We need the body of a lashing-strap ratchet. Datum: spool axis, Y forward, Z up, angles from Y toward Z.

- Spool: 25 mm diameter. Anchor bolt: M12 at Y -103.5, Z 8.5. Pull between them: 25 kN.
- Webbing: 50 mm wide, wound to 35 mm radius. Ratchet wheels start 29.3 mm either side of the middle.
- Holding pawl: 4 mm plate sliding along the 171° ray, wings 28.5 mm long, front edge at 21 to 34 mm radius. It loads each side with 12 kN, square to the plate. Its 9 mm tail carries a 13 mm coil spring, which needs a seat at 70 mm.
- Drive pawl: 3 mm plate on the handle, sprung inward onto your edge. Let it reach 21.7 mm radius from 245° to 341°; stop it at 341°; latch it at 199° and at 4.3°. Pulled back to 31.2 mm it must pass all these, but never swing beyond 4.3°.

Road salt; 200,000 a year.

One channel holds everything in line: two cheeks 52 mm apart, joined by a web whose front edge leaves the 35 mm winding free. I stamp it from 3 mm C45, fold it soft with 4.5 mm inside radii (25% strain in the outer fibre), then harden it to 45 HRC, blast it clean and coat it with zinc flake. Pickling or electroplating would charge steel this hard with hydrogen, and it could crack under a standing pull.

At the bolt each cheek sees 12.5 kN / (12 x 3) mm² = 350 MPa, inside an ear of 16 mm radius. The bores are 25.6 and 13 mm, pierced after folding so that they line up. The pawl slots are 4.6 mm wide. The neck above each is only about 9 mm high, and is the frame's weak spot.

A tab bent down from the web, between round reliefs, is the spring seat, with an eye for the tail.

The cheeks' rims guide the drive pawl: a notch at 199°, a stop 30.5 mm high that the pulled pawl clears, and a detent at 26 mm. The horn behind it reaches 33 mm, above even the pulled pawl.

The part in CadQuery (millimetres):

```python
"""Frame."""

import cadquery as cq
from math import cos, radians, sin, sqrt, tan

T, BEND_R = 3, 4.5                      # sheet of frame, arms and drive pawl; inside radius of bends
CORNER_R = 1.5
PLAY = 0.3                              # on each side of a wheel, a pawl and the spool
SLOT_W = T + 2 * PLAY
SPOOL_D = 25
CLEAR_W = 52                            # takes 50 mm webbing
WEB_TOP, WEB_FRONT, WEB_BACK, TONGUE_Y, TONGUE_W = 26.5, -29, -82, -26, 30
FOLD_R, CREASE_R = BEND_R + T, BEND_R   # each shoulder is two folds with a crease between them; radii on the outer face
FOLD_ANGLE = 55                         # leaves the crease shallow and round
RUN_OUT, VALLEY_R = 45, 2.5             # the shoulders fall at this slope into the valley before the ears
WEB_HOLE_D, WEB_HOLE_Y = 10, -39
TAB_W, TAB_L, RELIEF_W, FLARE_Y = 19, 15.5, 9, -70
BOLT_Y, BOLT_Z, BOLT_HOLE_D, EAR_R, EAR_END = -103.5, 8.5, 13, 16, -89.5
RIM_START, RIM_TOP = (-24, 21.5), 28
RIM_R = 21.7                            # the drive pawl reaches the teeth where the rim is this low
LOCK_FLOOR_R, LOCK_LEDGE_R, LOCK_R = 24.5, 26.2, 28     # the notch that holds the handle shut
SHUT_ANGLE, LOCK_END, LOCK_RAMP_END = 199, 216, 236
AJAR_ANGLE = 207                        # the notch's ledge holds it here while the holding pawl stands on a tooth
STOP_R, STOP_ANGLE = 30.5, 341          # ends the working stroke; set back so that the third tooth passes the holding pawl despite all play
DETENT_R, HORN_R = 26, 33               # the notch that holds the handle in release; its horn stops even the fully pulled pawl
HOLD_ANGLE, HOLD_T = 171, 4             # thicker than the other sheets, as its noses carry the lashing from the teeth to the cheeks
HOLD_SLOT = (18, 63)                    # from and to this far from the spool's axis; its end spares the spring
SEAT_R = 70
TAIL_W = 9
HANDLE_ANGLE = -6.5
DRIVE_ANGLE = 10.8
BORE_D = SPOOL_D + 2 * PLAY
HOLD_SLOT_W = HOLD_T + 2 * PLAY
CHEEK_X = CLEAR_W / 2
SHOULDER = FOLD_R + (FOLD_R + CREASE_R) * (sin(radians(FOLD_ANGLE)) - cos(radians(FOLD_ANGLE)))    # as wide as it is high
FOLD_Z = WEB_TOP - SHOULDER             # where the shoulders meet the cheeks
TAB_ANGLE = HOLD_ANGLE - 90             # the seat stands square to the holding pawl
TAB_Z = WEB_TOP - T - BEND_R
TAB_Y = (SEAT_R - BEND_R - TAB_Z * sin(radians(HOLD_ANGLE))) / cos(radians(HOLD_ANGLE))
TAB_NORMAL = cq.Vector(0, -sin(radians(TAB_ANGLE)), cos(radians(TAB_ANGLE)))
TAB_AT = cq.Plane(cq.Vector(0, TAB_Y, TAB_Z) + TAB_NORMAL * BEND_R, (-1, 0, 0), TAB_NORMAL)
OPEN_ANGLE = HANDLE_ANGLE + DRIVE_ANGLE


def turned(x, y, angle):
    """The point (x, y) turned about the origin."""
    c, s = cos(radians(angle)), sin(radians(angle))
    return cq.Vector(x * c - y * s, x * s + y * c)


def polar(r, angle, side=0):
    """The point at radius r that lies `side` beside the ray at this angle."""
    return turned(sqrt(r * r - side * side), side, angle)


def round_corners(wire, points, radius):
    corners = [min(wire.Vertices(), key=lambda v: (v.Center() - cq.Vector(p)).Length) for p in points]
    return wire.fillet2D(radius, corners)


def mirrored(half):
    """The corners (x, y, radius) of an outline that is symmetric about Y."""
    return [*half, *((-x, y, r) for x, y, r in reversed(half))]


def outline(corners):
    wire = cq.Wire.makePolygon([cq.Vector(x, y) for x, y, r in corners], close=True)
    for x, y, r in corners:
        if r:
            wire = round_corners(wire, [(x, y)], r)
    return wire


def cheek_profile():
    side, low = SLOT_W / 2, BOLT_Z - EAR_R
    horn, ear = polar(HORN_R, OPEN_ANGLE, T / 2), (EAR_END, BOLT_Z + EAR_R)
    valleys = [(WEB_BACK - VALLEY_R, FOLD_Z), (RIM_START[0] - 1, FOLD_Z)]
    detent = [turned(DETENT_R, s, OPEN_ANGLE) for s in (T / 2, T / 2 - SLOT_W)]
    stop = [polar(STOP_R, OPEN_ANGLE, T / 2 - SLOT_W), polar(STOP_R, STOP_ANGLE, T / 2), polar(RIM_R, STOP_ANGLE, T / 2)]
    hump = [polar(RIM_R, LOCK_RAMP_END), polar(LOCK_R, LOCK_END), polar(LOCK_R, AJAR_ANGLE, side)]
    ledge = [polar(LOCK_LEDGE_R, angle, side) for angle in (AJAR_ANGLE, SHUT_ANGLE)]
    lock = [turned(LOCK_FLOOR_R, s, SHUT_ANGLE) for s in (side, -side)]
    heel = lock[1] + polar(1, SHUT_ANGLE) * ((low - lock[1].y) / sin(radians(SHUT_ANGLE)))
    cheek = (
        cq.Workplane("XY")
        .polyline([(BOLT_Y, ear[1]), ear, *valleys, RIM_START])
        .threePointArc((0, RIM_TOP), horn)
        .polyline([*detent, stop[0]], includeCurrent=True)
        .threePointArc(polar(STOP_R, (OPEN_ANGLE + STOP_ANGLE - 360) / 2), stop[1])
        .lineTo(stop[2].x, stop[2].y)
        .threePointArc(polar(RIM_R, (STOP_ANGLE + LOCK_RAMP_END) / 2), hump[0])
        .threePointArc(polar((RIM_R + LOCK_R) / 2, (LOCK_RAMP_END + LOCK_END) / 2), hump[1])
        .threePointArc(polar(LOCK_R, (LOCK_END + AJAR_ANGLE) / 2), hump[2])
        .polyline([*ledge, *lock, heel, (BOLT_Y, low)], includeCurrent=True)
        .threePointArc((BOLT_Y - EAR_R, BOLT_Z), (BOLT_Y, ear[1]))
        .close()
        .val()
    )
    cheek = round_corners(cheek, [ear, hump[0], heel, RIM_START], 2 * CORNER_R)
    cheek = round_corners(cheek, valleys, VALLEY_R)
    cheek = round_corners(cheek, [hump[1]], CORNER_R)
    cheek = round_corners(cheek, [horn, *stop, hump[2]], 0.5)
    cheek = round_corners(cheek, ledge + lock, PLAY)
    (start, end), half = HOLD_SLOT, HOLD_SLOT_W / 2
    pawl_slot = outline([(start, -half, 1), (end, -half, 1), (end, half, 1), (start, half, 1)])
    return (
        cq.Sketch()
        .face(cheek)
        .face(pawl_slot, angle=HOLD_ANGLE, mode="s")
        .circle(BORE_D / 2, mode="s")
        .push([(BOLT_Y, BOLT_Z)])
        .circle(BOLT_HOLE_D / 2, mode="s")
        .reset()
    )


def shoulder_section():
    """From the right cheek over both folds to the web."""
    lower = cq.Vector(CHEEK_X + T - FOLD_R, FOLD_Z)
    crease = lower + polar(FOLD_R + CREASE_R, FOLD_ANGLE)
    upper = crease - polar(FOLD_R + CREASE_R, 90 - FOLD_ANGLE)

    def line(depth):
        """Ends and middles of the three arcs, this deep in the sheet."""
        return [
            *(lower + polar(FOLD_R - depth, a) for a in (0, FOLD_ANGLE / 2, FOLD_ANGLE)),
            *(crease - polar(CREASE_R + depth, a) for a in (45, 90 - FOLD_ANGLE)),
            *(upper + polar(FOLD_R - depth, a) for a in (90 - FOLD_ANGLE / 2, 90)),
        ]

    outer, inner = line(0), line(T)
    return (
        cq.Workplane("XZ")
        .moveTo(outer[0].x, outer[0].y)
        .threePointArc(outer[1], outer[2])
        .threePointArc(outer[3], outer[4])
        .threePointArc(outer[5], outer[6])
        .lineTo(inner[6].x, inner[6].y)
        .threePointArc(inner[5], inner[4])
        .threePointArc(inner[3], inner[2])
        .threePointArc(inner[1], inner[0])
        .close()
    )


def shoulder_side():
    """Seen along the spool, a shoulder runs out into the cheek's edge at both ends."""
    top, low = WEB_TOP + 1, FOLD_Z - 1
    back, front = WEB_BACK - VALLEY_R, WEB_FRONT + VALLEY_R
    return cq.Sketch().face(
        outline([(back, low, 0), (back, FOLD_Z, 0), (WEB_BACK, FOLD_Z, VALLEY_R), (WEB_BACK + (top - FOLD_Z) / tan(radians(RUN_OUT)), top, 0),
                 (WEB_FRONT, top, 0), (WEB_FRONT, FOLD_Z, CORNER_R), (front, FOLD_Z, 0), (front, low, 0)])
    )


def web_plan():
    root, r, edge = TAB_W / 2, RELIEF_W / 2, CHEEK_X + 2 * T
    web = outline(mirrored([(TONGUE_W / 2, TONGUE_Y, 2), (TONGUE_W / 2 + 3, WEB_FRONT, 2), (CHEEK_X - T, WEB_FRONT, 0), (CHEEK_X - T, TONGUE_Y, 0), (edge, TONGUE_Y, 0),
                            (edge, EAR_END, 0), (root + RELIEF_W, FLARE_Y, 10), (root + RELIEF_W, TAB_Y, 0)]))
    return (
        cq.Sketch()
        .face(web)
        .push([(-root - r, TAB_Y), (root + r, TAB_Y)])
        .circle(r, mode="s")
        .reset()
        .push([(0, WEB_HOLE_Y)])
        .circle(WEB_HOLE_D / 2, mode="s")
        .reset()
    )


def tab_profile():
    """The spring seat, with Y running down from the end of its bend."""
    pawl_y = abs(turned(TAB_Y, TAB_Z, -HOLD_ANGLE).y)
    x, half = TAIL_W / 2 + PLAY, HOLD_SLOT_W / 2
    return (
        cq.Sketch()
        .face(outline(mirrored([(TAB_W / 2, 0, 0), (TAB_W / 2, TAB_L, 2)])))
        .face(outline(mirrored([(x, pawl_y - half, 0.5), (x, pawl_y + half, 0.5)])), mode="s")
    )


shoulder = shoulder_section().extrude(-BOLT_Y).intersect(
    cq.Workplane("YZ").placeSketch(shoulder_side()).extrude(CHEEK_X + 2 * T)
)
web = cq.Workplane("XY", origin=(0, 0, WEB_TOP)).rect(CHEEK_X + T - SHOULDER, BOLT_Y, centered=False).extrude(-T)
cheek = cq.Workplane("YZ", origin=(CHEEK_X, 0, 0)).placeSketch(cheek_profile()).extrude(T)
tab_bend = (
    cq.Workplane("XZ", origin=(0, TAB_Y, TAB_Z))
    .moveTo(0, BEND_R + T / 2)
    .rect(TAB_W, T)
    .revolve(TAB_ANGLE, (0, 0), (1, 0))
)
tab = cq.Workplane(TAB_AT).placeSketch(tab_profile()).extrude(T)

frame = (
    shoulder.union(web)
    .intersect(cq.Workplane("XY").placeSketch(web_plan()).extrude(2 * WEB_TOP))
    .union(cheek)
    .mirror("YZ", union=True)
    .union(tab_bend)
    .union(tab)
)

result = frame
```
